Four of these hold a magazine plate above a base plate, 325 mm apart face to face, on a cart that drives over pavement joints. An M8 screw enters each end through the plate, reaching up to 18.5 mm beyond it; in the upper plate the screw's axis lies 18 mm from the edge. Together the four carry 40 kg, and knocks can push that sideways with 1 g. Their lengths must agree, or the magazines lean. Eight are needed a year.

Take the sideways knock: 40 × 9.81 / 4 = 98 N on each. Even as a free cantilever over 325 mm that is 32 N·m, and a 25 mm round bar has 1,534 mm³, so 21 MPa. Aluminium 6061-T6 is enough, and 25 mm stays inside the upper plate's edge by 5.5 mm.

The bar is drawn stock, left at its own diameter. Only the ends are worked: sawn, faced to 325 mm, chamfered by 0.5 mm and tapped M8. The full thread is 20 mm deep, so the 18.5 mm screw doesn't bottom, and 8.5 mm of wall stays round it. Facing all four to one length keeps the plates parallel. Both ends are alike, so it can't be fitted upside down.

The part in CadQuery (millimetres):

```python
"""Pillar."""

import cadquery as cq

PITCH = {3: 0.5, 4: 0.7, 5: 0.8, 6: 1, 8: 1.25, 10: 1.5, 12: 1.75}  # ISO metric coarse
LEAD_IN = 0.5
DECK = 322
BASE_T = 15
BASE_TOP = DECK + BASE_T
CROWN_Z = 662
PILLAR_D = 25


def tapped(body, face, d, depth):
    """Blind threads; the core hole runs three pitches deeper."""
    core = round(d - PITCH[d], 1)
    return (
        body.faces(face).workplane(origin=(0, 0, 0)).hole(d, depth)
        .faces(face).workplane(origin=(0, 0, 0)).hole(core, depth + 3 * PITCH[d])
    )


d = PILLAR_D
length = CROWN_Z - BASE_TOP
thread = 8
depth = 20

rod = cq.Workplane("XY").circle(d / 2).extrude(length).edges("%CIRCLE").chamfer(LEAD_IN)
rod = tapped(rod, ">Z", thread, depth)
rod = tapped(rod, "<Z", thread, depth)

result = rod
```
